Please design the closure for the rear of a round battery socket on a prosthetic hand; we need 1,000 a year. Datum is the tube's end face and axis. The tube is 56.4 mm outside and 52.7 mm inside there, with two opposite 2.4 mm holes on the Y axis, 4 mm from the end.

The part carries a rocker switch in the centre (opening 19.2 mm along Y by 12.9 mm, clips behind a 2 mm panel, reaches 17.1 mm in from the outer face) and two M8 panel sockets 15 mm either side on Z, with nuts 13 mm across flats. A charge controller of 14 x 14 x 4 mm and a fuse of 8 x 5 x 3 mm also need a place.

The 95 g battery, 37 mm along Y by 19 mm, ends 22 mm inside the tube with a 6 mm foam pad on it. It must never reach the switch's tags, even when the hand is knocked.

The switch fixes the panel at 2 mm, and everything else hangs on that plate. I mould it in ABS, which is tough and takes both clips and glue; panel, spigot and supports then come out of one tool.

An 8 mm spigot, 52.0 mm across at its root and 51.7 mm at its end, enters the 52.7 mm bore. Bosses behind the tube's two holes thicken it, with 1.7 mm pilots for thread-cutting screws.

Two ribs stop the battery. They stand 16.5 mm tall, so the 6 mm pad is squeezed to 5.5 mm. The switch reaches 15.1 mm past the tube's end, so its tags stay 1.4 mm short of the rib tops. The ribs start 12 mm from the axis, clear of the switch body, and are 16 mm wide and 1.8 mm thick with 0.6° of draft. Their outer faces give controller and fuse a flat to be glued to. The pilots are drilled in a jig, which saves slides in the tool.

The model, in CadQuery:

```python
"""End cap. X is the tube's axis; the tube's end face lies at X = -124, and the tube runs from there toward +X."""

import cadquery as cq

SOCKET_D = (53, 56.4)
SOCKET_END = -124
SOCKET_BORE = 52.7
PACK_X = -102
END_PILOT = 1.7
CAP_T, CAP_SPIGOT, CAP_BOSS_Y, JACK_Z, JACK_HOLE = 2, 8, 21, 15, 8.2
PAD_ROOM = 5.5
STOP_RIB_Y = (12, 13.8)
STOP_RIB_HALF = 8
RIB_DRAFT = 0.6
END_SCREW_X = SOCKET_END + CAP_SPIGOT / 2


def turned(corners):
    """Revolves corners (x, diameter) about X."""
    return cq.Workplane("XY").polyline([(x, d / 2) for x, d in corners]).close().revolve(360, (0, 0, 0), (1, 0, 0))


def drafted_block(x, y0, y1, half, r, length, taper):
    """A block with rounded corners, from y0 to y1 and half to either side of Z = 0, tapering from x toward +X."""
    outline = cq.Sketch().rect(abs(y1 - y0), 2 * half).vertices().fillet(r)
    return cq.Workplane("YZ", origin=(x, (y0 + y1) / 2, 0)).placeSketch(outline).extrude(length, taper=taper)


def cross_end_holes(body, d):
    for side in (-1, 1):
        start = (END_SCREW_X, side * (CAP_BOSS_Y - 1), 0)
        body = body.cut(cq.Workplane("XZ", origin=start).circle(d / 2).extrude(-side * 10))
    return body


def end_cap_moulding():
    """Closes the socket and carries switch, jacks, charger and fuse; two ribs stop the pack short of the switch's tags."""
    x = SOCKET_END
    cap = turned([(x - CAP_T, 0), (x - CAP_T, SOCKET_D[1] - 0.2), (x, SOCKET_D[1]), (x, SOCKET_BORE - 0.7), (x + CAP_SPIGOT, SOCKET_BORE - 1),
                  (x + CAP_SPIGOT, SOCKET_BORE - 6), (x, SOCKET_BORE - 6.4), (x, 0)])
    cap = cap.faces("<X").edges().fillet(1)
    for side in (-1, 1):  # bosses for the screws
        boss = drafted_block(x, side * CAP_BOSS_Y, side * (SOCKET_BORE / 2 - 1.5), 2.3, 1, CAP_SPIGOT - 1, 1)
        rib = drafted_block(x, side * STOP_RIB_Y[0], side * STOP_RIB_Y[1], STOP_RIB_HALF, 0.5, PACK_X - PAD_ROOM - x, RIB_DRAFT)
        cap = cap.union(boss).union(rib)
    end = cq.Workplane("YZ", origin=(x - CAP_T, 0, 0))
    switch = end.rect(2 * 9.6, 2 * 6.45).extrude(CAP_T)
    jacks = (
        cq.Workplane("YZ", origin=(x - CAP_T, 0, 0))
        .pushPoints([(0, -JACK_Z), (0, JACK_Z)])
        .circle(JACK_HOLE / 2)
        .extrude(CAP_T)
    )
    return cap.cut(switch).cut(jacks)


result = cross_end_holes(end_cap_moulding(), END_PILOT)
```
